Dirt and air pass from a robot vacuum cleaner's brush chamber into its removable bin, and the joint between them has to seal each time the bin is pushed home. The chamber's mouth lies in an upright face, 76 mm wide and from 22 to 37.6 mm above the floor, with a frame only about 2.2 mm wide at its sides and top; the sill below it lies about 0.3 mm further back. On the bin, a bead 1.2 mm wide runs round a rectangle of 79 × 19 mm, centred 30 mm above the floor, and stops 2.2 mm from the face once latched; it can be pushed 0.6 mm further. Suction is up to 1,200 Pa. A light push must latch the bin, so the seal may resist with 2 N at most. 50,000 are needed a year.

The push limit rules out a firm rubber seal. Soft open-cell polyurethane foam presses back with about 5 kPa at a quarter's squeeze. The bead covers some 192 × 1.2 = 230 mm², so the bin meets only about 1.2 N.

The foam is 3 mm thick. With the bead 2.2 mm from the face it is squeezed by 0.8 mm, or 27 %, and the further 0.6 mm of travel still leaves it room. Over the sill about 0.5 mm of squeeze remains.

The ring is 4 mm wide round an opening of 75 × 15 mm, which puts the bead's line in its middle with 1.4 mm to spare on each side. It is nearly twice as wide as the mouth's frame, but at the sides the bead itself lies over the frame. Along the top the outer 0.3 mm of the bead's 1.2 mm hangs past the frame's edge, which leaves 0.9 mm to seal; along the bottom it presses on the sill.

A flat ring is die-cut from self-adhesive sheet in one stroke, without a mould. At a squeeze of 27 % the cells stay open and let some air through even under the bead, so the loss at 1,200 Pa has to be measured.

CAD program (build123d, mm):

```python
"""Throat gasket, drawn lying flat: x runs across the mouth from its middle, y is the height above the floor, z the foam's thickness."""

from build123d import *

DRAFT = 0.6
FLANGE_Z = 22
THROAT_X = 38
THROAT_Z = 37.6
GASKET_T = 3
THROAT_WEB = 4


def rect(x0, x1, y0, y1, r=0):
    with BuildSketch() as sketch:
        with Locations(((x0 + x1) / 2, (y0 + y1) / 2)):
            RectangleRounded(x1 - x0, y1 - y0, r) if r else Rectangle(x1 - x0, y1 - y0)
    return sketch.sketch


def joined(*sketches, less=(), within=None):
    with BuildSketch() as sketch:
        add(sketches)
        if less:
            add(less, mode=Mode.SUBTRACT)
        if within:
            add(within, mode=Mode.INTERSECT)
    return sketch.sketch


def stand(prism, z0, z1, mode=Mode.ADD):
    """Sets a shape that was built upward from 0 on the level z0, pointing toward z1."""
    if z1 < z0:
        prism = mirror(prism, Plane.XY, mode=Mode.PRIVATE)
    add(Pos(Z=z0) * prism, mode=mode)


def rise(sketch, z0, z1, draft=DRAFT, mode=Mode.ADD, r=0):
    """Extrudes a sketch from z0 to z1, up or down; it narrows by the draft on its way. r rounds its far end."""
    prism = extrude(sketch, abs(z1 - z0), taper=draft, mode=Mode.PRIVATE)
    if r:
        prism = Part([solid.fillet(r, solid.edges().group_by(Axis.Z)[-1]) for solid in prism.solids()])
    stand(prism, z0, z1, mode)


def throat_ring(grow):
    """The gasket's opening, grown by the same amount on every side."""
    return rect(0.5 - THROAT_X - grow, THROAT_X - 0.5 + grow, FLANGE_Z + 0.5 - grow, THROAT_Z - 0.1 + grow, 1 + 0.75 * grow)


ring = throat_ring
web = THROAT_WEB

with BuildPart() as seal:
    rise(joined(ring(web), less=[ring(0)]), 0, GASKET_T, 0)

result = seal.part
```
